Seventy a year: a mount that ties a servo to the bracket ahead of it in a snake robot's module. Distances run rearward (x) from the module's front joint axis, which is z. The servo's front end is at x 34.75 and its sides at z ±14.25, with corners of 2.5 mm radius between them. Each side has M2.5 threads 4 mm deep at x 42 and 66, y ±6. The bracket's flat rear face is at x 32.25. Four countersunk M2 screws come through it from ahead at y ±8, z ±10.5, and 2 mm dowels at y 0, z ±8 must locate it, standing out 2 mm forward. Covers leave y ±12.3 and z ±16.6 as far as x 70.3, and z ±18 for screw heads over the servo's threads. The joint puts 3.3 N m through the mount about z, and the servo's own output as much about y.

Only 2.5 mm lies between bracket and servo, and the M2 screws need a thread there. A 2 mm web gives five turns of thread and leaves 0.5 mm of air before the servo's end.

I bend it as a U from laser-cut 5052-H32. Two legs run along the servo's sides to x 70 and take eight M2.5 screws. The torque about z passes into them through two bends 24 mm wide. If they share it, each sees 1,650 / (24 × 2² / 3) = 52 MPa in shear, against about 111 at yield. The torque about y becomes a pull and a push in the legs, 30.7 mm apart: 107 N each.

The legs stand 28.7 mm apart, so the case slips in with 0.1 mm a side and the screws close the gap. The dowel holes are reamed to 1.98 mm for a press fit. Web holes lie close to the bends, so they are drilled in a jig after bending. Each leg also has a 14 mm window.

The model, in OpenSCAD:

```openscad
// Saddle.

$fn = 96;

PITCH = 70;
BODY_R = 28;
SERVO_L = 46.5;
SERVO_W = 28.5;
SERVO_NEAR = 11.25;
SIDE_HOLES_X = [-28, -4];
SIDE_HOLE_Z = 6;
STRIP = 24;
SADDLE_T = 2;
SADDLE_BEND_R = 2;
SLIP = 0.1;  // play at each leg, which the screws take up
SADDLE_IN = SERVO_W / 2 + SLIP;
TIP_ROOM = 0.5;  // between the saddle's web and the servo
WEB_X = PITCH + SERVO_NEAR - SERVO_L - TIP_ROOM - SADDLE_T;  // where the web meets the bracket
WEB_SCREW_Y = 8;  // close to the saddle's bends
WEB_SCREW_Z = 10.5;
DOWEL_Z = 8;
DOWEL_SEAT = 1.98;
SADDLE_SCREWS_X = [for (x = SIDE_HOLES_X) PITCH + x];
SADDLE_END_X = SADDLE_SCREWS_X[1] + 4;
SADDLE_WINDOW_D = 14;
SADDLE_CORNER_R = 3;
M2 = 2;
M25_CLEAR = 2.7;
FAR = 120;  // past the end of any piece
eps = 0.01;

function about(half) = [-half, half];

WEB_HOLES = [for (y = about(WEB_SCREW_Y), z = about(WEB_SCREW_Z)) [y, z]];
DOWEL_HOLES = [for (z = about(DOWEL_Z)) [0, z]];
SADDLE_HOLES = [for (x = SADDLE_SCREWS_X, y = about(SIDE_HOLE_Z)) [x, y]];
SADDLE_WINDOW_X = (SADDLE_SCREWS_X[0] + SADDLE_SCREWS_X[1]) / 2;

module rounded_rectangle(width, height, radius) {
    offset(r = radius)
        square([width - 2 * radius, height - 2 * radius], center = true);
}

// Section of a U of sheet: the web's outer face at web_x, the legs 2 * FAR long toward +x or -x.
module bent_u(web_x, toward, inside, sheet, radius) {
    translate([web_x + toward * FAR, 0])
        difference() {
            rounded_rectangle(2 * FAR, inside + 2 * sheet, radius + sheet);
            rounded_rectangle(2 * (FAR - sheet), inside, radius);
        }
}

module saddle_outline() {
    difference() {
        rounded_rectangle(2 * SADDLE_END_X, STRIP, SADDLE_CORNER_R);
        for (p = SADDLE_HOLES)
            translate(p) circle(d = M25_CLEAR);
        translate([SADDLE_WINDOW_X, 0]) circle(d = SADDLE_WINDOW_D);
    }
}

module saddle() {
    difference() {
        intersection() {
            rotate([90, 0, 0])
                linear_extrude(STRIP + 2 * eps, center = true)
                    bent_u(WEB_X, 1, 2 * SADDLE_IN, SADDLE_T, SADDLE_BEND_R);
            linear_extrude(2 * BODY_R, center = true)
                saddle_outline();
        }
        translate([WEB_X - eps, 0, 0])
            rotate([90, 0, 90])
                linear_extrude(SADDLE_T + 2 * eps) {
                    for (p = WEB_HOLES)
                        translate(p) circle(d = M2);  // tapped
                    for (p = DOWEL_HOLES)
                        translate(p) circle(d = DOWEL_SEAT);  // reamed
                }
    }
}

saddle();
```
